Each port of a chemical valve joins a PFA tube, 12.7 mm outside and 9.5 mm inside, and this nut clamps it by hand. Zero is the nut's inner face when made up. The port's M20 x 1.5 thread ends at 12.5 mm. A sleeve already pressed into the tube swells it: the sleeve's bulge is 13.6 mm wide at 16 mm before rounding, then falls at 25° to the axis to a 9.3 mm nose at 20.6 mm. The nut must push the sleeve home and grip the tube on that slope against 10 bar, about 130 N of pull. A loose ring, 27.5 mm wide, sits behind it; the nut is made up when it meets the ring's 0.5 mm pips, and retightening crushes them. The port's axis is 16.5 mm above a panel, and the nut must turn there. Expect weeping acids and cycles between 10 and 80 °C. Two per valve make 20,000 a year.

PFA resists anything that weeps, and it expands with the tube, so expansion alone hardly changes the grip. But squeezed PFA softens and creeps, most at 80 °C, so the grip slackens over the heat cycles. The nut must be retightened, cold and without pressure, after the first cycles and whenever the joint weeps; the ring's pips leave 0.5 mm for this, a third of a turn. The nut is moulded on an unscrewing core.

Stretched over the bulge, the 1.6 mm tube wall thins to about 1.2 mm. A 25° cone inside the nut runs parallel to the sleeve's slope and leaves only 1 mm, so it squeezes the tube on solid backing. It ends in an edge at the 13 mm bore that bites the tube against pull-out. The mouth widens to 13.9 mm to lead the tube in.

The thread is 14 mm long, 1.5 mm more than the port reaches into the nut. The nut is 22 mm long and 27.4 mm wide, which leaves 2.8 mm above the panel.

Twenty ribs, 2.2 mm wide, give the hand its hold and lie along the mould's pull. An annular groove in the outer end cores the thickest section, which would otherwise sink.

The model, in build123d:

```python
"""Union nut."""

from math import cos, radians, tan
from build123d import *

DRAFT = 0.6
PLAY = 0.3
TUBE_OD, TUBE_ID = 12.7, 9.5  # 1/2 inch PFA tube
PORT_THREAD = 20
SOCKET_X = 23
GAUGE_X = 19
GAUGE_T = 4
UNION_L, UNION_D, UNION_ROOT, UNION_SKIRT, UNION_SHOULDER = 22, 27.4, 24.8, 2.5, 5.5
UNION_RIBS, UNION_RIB_W, UNION_THREAD_L = 20, 2.2, 14
PIP_H = 0.5
BULGE_D = 13.6
BULGE_Z = 16.5
ENTRY_ANGLE = 25
TUBE_GAP, TUBE_LEAD_IN = 1, 0.6  # the stretched tube wall, 1.2 to 1.4 thick, is squeezed to the gap
ENTRY_SLOPE = 2 * tan(radians(ENTRY_ANGLE))
LAND_END = GAUGE_X + GAUGE_T
TIGHT_X = LAND_END + PIP_H


def section(*points):
    """Half section of a round piece, from (diameter, height) or (diameter, height, corner radius)."""
    face = Face(Wire.make_polygon([(d / 2, 0, z) for d, z, *_ in points]))
    for d, z, radius in (point for point in points if len(point) == 3):
        face = face.fillet_2d(radius, face.vertices().sort_by_distance((d / 2, 0, z))[:1])
    return face


swollen, bore = BULGE_D + TUBE_OD - TUBE_ID, TUBE_OD + PLAY  # room for the tube over the sleeve's bulge, and beyond it
edge = SOCKET_X + BULGE_Z - TIGHT_X + (BULGE_D + 2 * TUBE_GAP / cos(radians(ENTRY_ANGLE)) - bore) / ENTRY_SLOPE
with BuildPart() as rib:
    with BuildSketch(Plane.XY.offset(UNION_SHOULDER)):
        with Locations((-UNION_ROOT / 2, 0)):
            Rectangle(6, UNION_RIB_W)
    extrude(amount=UNION_L, both=True, taper=DRAFT)
    revolve(section((0, UNION_SKIRT - 1.5), (UNION_ROOT - 1.5, UNION_SKIRT - 1.5), (UNION_D, UNION_SHOULDER - 0.4, 2),
                    (UNION_D - 0.8, UNION_L, 1), (0, UNION_L)), mode=Mode.INTERSECT)
with BuildPart() as nut:
    revolve(section((0, 0), (UNION_ROOT - 0.2, 0, 0.7), (UNION_ROOT, UNION_SHOULDER), (UNION_ROOT - 0.4, UNION_L, 1.4), (0, UNION_L)))
    with PolarLocations(0, UNION_RIBS):
        add(rib.part)
    # Thread, and the cone that clamps the tube on the flank of the sleeve's bulge and ends in a gripping edge
    revolve(section((0, 0), (PORT_THREAD + 1, 0), (PORT_THREAD, 0.5), (PORT_THREAD, UNION_THREAD_L),
                    (swollen, edge - (swollen - bore) / ENTRY_SLOPE), (bore, edge),
                    (bore, UNION_L - TUBE_LEAD_IN), (TUBE_OD + 1.2, UNION_L), (0, UNION_L)), mode=Mode.SUBTRACT)
    # Coring in the thick end
    revolve(section((bore + 4.5, UNION_L), (bore + 5, edge + 0.5, 0.4), (UNION_ROOT - 4.5, edge + 0.5, 0.4), (UNION_ROOT - 4, UNION_L)),
            mode=Mode.SUBTRACT)

result = nut.part
```
